The uppermost fixed deck of our drone carries an optical tracker on four soft gel pads, above the computer.

Measure from the deck's centre. The deck rests on four M3 threaded posts at x ±39, y ±30 mm. The pads are stuck on top at x ±29, y ±15 mm; each is 22 mm along x and 16 mm along y, and needs full support. They carry about 100 g, at up to 3 g of acceleration.

A plug on the computer below stands at x = 24.5, y = 0. It measures 5.1 mm along x and 10.2 mm along y, and rises 3.1 mm above the posts' tops. It must come off upward with the deck in place. Otherwise leave as much open above the computer as you can. Two a year.

Four posts and four pads fix where material is needed; the rest can go. The load is about 3 N, so 1.5 mm phenolic laminate, routed from sheet, is ample, and it insulates above the open computer.

The outline is 90 × 72 mm, which leaves 4.3 mm outside each 3.4 mm post hole. A 32 × 54 mm window opens the middle. Its edge is 16 mm from the centre and the pads begin at 18 mm, so they are fully backed.

The plug passes right through the deck's level, so a notch 13 mm wide runs from the window out to x = 29.5. That gives the plug 1.4 mm at each side and 2.5 mm at its outer end. The notch can hardly be wider: the pads start at y = 7 and it ends at 6.5. Beside it 15.5 mm of deck remains, so the two ends stay well tied together.

The part in OpenSCAD (millimetres):

```openscad
// Top deck.

$fn = 96;

M3_FREE = 3.4;
DECK_T = 1.5;
TOP_POST = [39, 30, 18];
PC_HOLES = [24.5, 29];
CORNERS = [[1, -1], [1, 1], [-1, -1], [-1, 1]];

module four(x, y) {
    for (c = CORNERS)
        translate([c[0] * x, c[1] * y])
            children();
}

module rounded_rectangle(x, y, r) {
    offset(r = r)
        square([x - 2 * r, y - 2 * r], center = true);
}

module deck() {
    linear_extrude(DECK_T)
        difference() {
            rounded_rectangle(90, 72, 6);
            rounded_rectangle(32, 54, 8);
            translate([PC_HOLES[0] - 5, 0])  // over the plug on the computer's header
                rounded_rectangle(20, 13, 2);
            four(TOP_POST[0], TOP_POST[1])
                circle(d = M3_FREE);
        }
}

deck();
```
